The face of a vacuum coating sensor looks straight at the vapour source. A through hole in it, needed for a spindle's lower bearing, has to be closed against the vapour.

- Hole: 7 H7, through a 7 mm thick base of 304L steel.
- Measured from the face, the spindle's end turns 3 mm up the hole, and the bearing bush fills the hole from there on. Neither may be touched.
- The closure must not stand out from the face, which is scrubbed to remove deposits.
- It must stay in place through bakes at 130 °C, without adhesive or rubber. No load acts on it.
- The space behind it may vent through the bush, which has about 0.05 mm of play round the spindle.
- 300 a year.

With no load to carry and no need for a gas-tight seal, a pressed-in disc is enough. It is turned from 304 bar and parted off. That steel expands like the 304L round it, so the grip survives the bake.

The diameter is 7.03 mm to h6. Against the H7 hole this gives between 0.006 and 0.030 mm of interference, so even the loosest pair holds.

At 2.5 mm thick and flush with the face, the disc stays 0.5 mm short of the turning spindle. The edge that enters first has a 0.3 mm chamfer, which starts it straight. The outer edge stays square, so no groove is left round it to collect film.

CAD program (FreeCAD, mm):

```python
"""Plug."""

import FreeCAD as App
import Part
from FreeCAD import Vector

EDGE = 0.3  # edge break
BUSH_D = 7
PRESS_GRIP, PLUG_T = 0.03, 2.5  # the plug keeps vapour out of the lower bush


def rims(body, d):
    """The circular edges of one diameter, from the lowest up."""
    circles = [e for e in body.Edges if isinstance(e.Curve, Part.Circle)]
    return sorted(
        [e for e in circles if abs(2 * e.Curve.Radius - d) < 1e-4],
        key=lambda e: e.CenterOfMass.z,
    )


plug = Part.makeCylinder((BUSH_D + PRESS_GRIP) / 2, PLUG_T)
plug = plug.makeChamfer(EDGE, [rims(plug, BUSH_D + PRESS_GRIP)[-1]])

result = plug
Part.show(result)
```
